An idler pulley for the flat back of a ribbed belt, on the arm of a tensioner. The belt is up to 28.5 mm wide, runs at up to 40 m/s and loads the pulley with up to 450 N.

Datum: pulley axis; z 0 at the arm's front, negative to the engine. The belt's middle is at z -37.5. The pulley turns on the outer ring of a sealed 6203 bearing, 40 mm across, from z -31 to -43; keep the bearing below 12,000 rpm. The arm's beam passes in front at z -13, and its boss, within radius 22, reaches back to z -27, with a rim within radius 17.2 that reaches on to z -29.5. Behind, a fixed dust shield has its skirt at radius 24, from z -41.3 to -47.3, and the front of its floor at z -45.8. The next neighbour is 60 mm away, and z -60 is the limit behind.

Salt, grit, -40 to 120 °C. We need 100,000 a year. Pulley and bearing may be replaced as one.

At 76 mm across the pulley turns at 10,000 rpm at 40 m/s; 60 mm would give 12,700. It is drawn from one blank of 2 mm DC01 steel and electrocoated. A press fit in plastic could creep loose at 120 °C.

The rim runs from z -17.5 to -53. After the 4.5 mm fold at the front, 31 mm of it is flat, enough for the belt with 1.25 mm to spare each side.

The front is dished to z -28.5, which makes room for the arm's boss and brings the bearing almost under the belt's middle. The seat is drawn with stock and bored to 39.97 mm, a press fit on the 40 mm ring. A lip at its bottom stops the bearing, and three stakes at its mouth hold it. The seat's outside, at radius 21.8, clears the shield's skirt by 2.2 mm, and its bottom, at z -44.8, clears the shield's floor by 1 mm.

The part in OpenSCAD (millimetres):

```openscad
// Pulley.

$fn = 96;
eps = 0.01;
ARC_STEP = 9;  // degrees per facet of the section's bends

PULLEY_R = 38;
PULLEY_FACE = -17.5;
PULLEY_BACK = -53;
PULLEY_T = 2;
FOLD_R = 4.5;
FOLD_INNER_R = 29.5;
DISH_ANGLE = 10;
DISH_R = 4;
DISH_FLOOR = -28.5;
MOUTH_R = 3.5;
BEARING_D = 40;
BEARING_WIDTH = 12;
BEARING_FACE = -31;
BEARING_BACK = BEARING_FACE - BEARING_WIDTH;
SEAT_D = BEARING_D - 0.03;  // N7 seat
SEAT_STOCK = 0.2;
SEAT_CORNER = 1.2;
SEAT_LIP_R = 17.3;
SEAT_FILLET = 0.2;
STAKE_ANGLES = [90, 210, 330];
STAKE_ARC = 12;
STAKE_R = 19;
STAKE_DENT_R = 21.1;
STAKE_T = 0.6;

staked = true;

function unit(v) = v / norm(v);
function reverse(list) = [for (i = [len(list) - 1 : -1 : 0]) list[i]];

// Arc of radius r that rounds a corner, as points
function bend(before, corner, after, r) =
    let (
        a = unit(corner - before),
        b = unit(after - corner),
        turn = atan2(cross(a, b), a * b),
        side = sign(turn),
        start = corner - a * r * tan(abs(turn) / 2),
        centre = start + side * r * [-a.y, a.x],
        heading = atan2(a.y, a.x),
        n = ceil(abs(turn) / ARC_STEP)
    )
    [for (i = [0 : n])
        let (h = heading + turn * i / n)
        centre + side * r * [sin(h), -cos(h)]];

// Line along corners, rounding all but the first and the last
function rounded(corners, radii) =
    let (last = len(corners) - 1)
    concat(
        [corners[0]],
        [for (i = [1 : last - 1])
            for (p = bend(corners[i - 1], corners[i], corners[i + 1], radii[i - 1])) p],
        [corners[last]]
    );

// Half section of a drawn sheet, from the corners and radii of its front face, axis to rim
module pressing(corners, radii, thickness) {
    last = len(corners) - 1;
    ways = [for (i = [0 : last - 1]) unit(corners[i + 1] - corners[i])];
    normals = [for (way = concat([ways[0]], ways, [ways[last - 1]])) [way.y, -way.x]];
    back = [for (i = [0 : last])
        corners[i] + (normals[i] + normals[i + 1]) * thickness / (1 + normals[i] * normals[i + 1])];
    back_radii = [for (i = [0 : last - 2])
        radii[i] + thickness * sign(cross(ways[i], ways[i + 1]))];
    polygon(concat(rounded(corners, radii), reverse(rounded(back, back_radii))));
}

module pulley_section() {
    seat_r = SEAT_D / 2 - SEAT_STOCK;
    lip = BEARING_BACK + SEAT_STOCK;
    foot_r = FOLD_INNER_R - (PULLEY_FACE - DISH_FLOOR) * tan(DISH_ANGLE);
    corners = [
        [SEAT_LIP_R, lip],
        [seat_r, lip],
        [seat_r, DISH_FLOOR],
        [foot_r, DISH_FLOOR],
        [FOLD_INNER_R, PULLEY_FACE],
        [PULLEY_R, PULLEY_FACE],
        [PULLEY_R, PULLEY_BACK]
    ];
    pressing(corners, [SEAT_CORNER, MOUTH_R, DISH_R, FOLD_R, FOLD_R], PULLEY_T);
}

// Half section of the bearing's seat, rounded at the bottom
module seat_section() {
    translate([0, BEARING_BACK])
        hull() {
            square([SEAT_D / 2 - SEAT_FILLET, 2 * BEARING_WIDTH]);
            translate([0, SEAT_FILLET])
                square([SEAT_D / 2, 2 * BEARING_WIDTH - SEAT_FILLET]);
            translate([SEAT_D / 2 - SEAT_FILLET, SEAT_FILLET])
                circle(SEAT_FILLET, $fn = 24);
        }
}

// Part of a ring, centred on an angle
module stake(z, angle, height) {
    translate([0, 0, z])
        rotate(angle - STAKE_ARC / 2)
            rotate_extrude(angle = STAKE_ARC)
                translate([STAKE_R, 0])
                    square([STAKE_DENT_R - STAKE_R, height]);
}

module pulley() {
    // The seat's mouth is staked over the bearing
    stakes = staked ? STAKE_ANGLES : [];
    difference() {
        union() {
            rotate_extrude()
                difference() {
                    pulley_section();
                    seat_section();
                }
            for (angle = stakes)
                stake(BEARING_FACE, angle, STAKE_T + eps);
        }
        for (angle = stakes)
            stake(BEARING_FACE + STAKE_T, angle, DISH_FLOOR - BEARING_FACE);
    }
}

pulley();
```
